- Raises the buffer stop at each end of a robot track to the height of the carriage.
- Stands on a steel bar 100 mm wide along the track, 704 across it and 40 thick. Datum: the bar's top, on the track's centre line.
- The stop's foot, 170 mm across the track, lies on the block 70 mm above the datum. Two M16 screws hold it, 42 mm either side of the centre line, and go down into the bar.
- The buffers are struck 105 mm above the datum, toward the end of the track. A carriage at 0.25 m/s brings 90 J into two buffers, which together push with about 21 kN.
- The block must stay in place when the stop is taken off.
- Indoors, with coolant spray. 80 a year.

This is a spacer that mustn't tip. The push of 21 kN at 105 mm makes 2.2 kNm about the block's outer edge. I make it 90 mm long, which puts the M16 screws 45 mm from that edge. Tightened to about 110 kN each, they resist with 2 x 110 x 0.045 = 9.9 kNm.

A plain length of S235 flat bar does the job: sawn, 90 x 250 x 70 mm, drilled and counterbored. A welded box would need more cuts and seams for two pieces a track.

The block is 250 mm wide, so that four M8 screws of its own find room outside the 170 mm foot. They hold it when the stop comes off. Their heads sit 16 mm deep, which lets a 70 mm screw reach 16 mm into the bar.

The model, in OpenSCAD:

```openscad
// Stop block.

$fn = 96;

CLEAR_M8 = 9;  // ISO 273, medium
CLEAR_M16 = 17.5;
HEAD_M8 = 15;  // counterbores

STOP_L = 90;
STOP_W = 250;
STOP_H = 70;
BUFFER_Y = 42;
STOP_CORNERS = [for (x = [-28, 28], y = [-105, 105]) [x, y]];
STOP_SUNK = 16;

eps = 0.01;

module clear(points, d) {
    for (p = points)
        translate([p[0], p[1], -eps])
            cylinder(d = d, h = STOP_H + 2 * eps);
}

// Counterbores from the top face.
module sunk(points, d, depth) {
    for (p = points)
        translate([p[0], p[1], STOP_H - depth])
            cylinder(d = d, h = depth + eps);
}

difference() {
    translate([-STOP_L / 2, -STOP_W / 2, 0])
        cube([STOP_L, STOP_W, STOP_H]);
    clear([[0, -BUFFER_Y], [0, BUFFER_Y]], CLEAR_M16);
    clear(STOP_CORNERS, CLEAR_M8);
    sunk(STOP_CORNERS, HEAD_M8, STOP_SUNK);
}
```
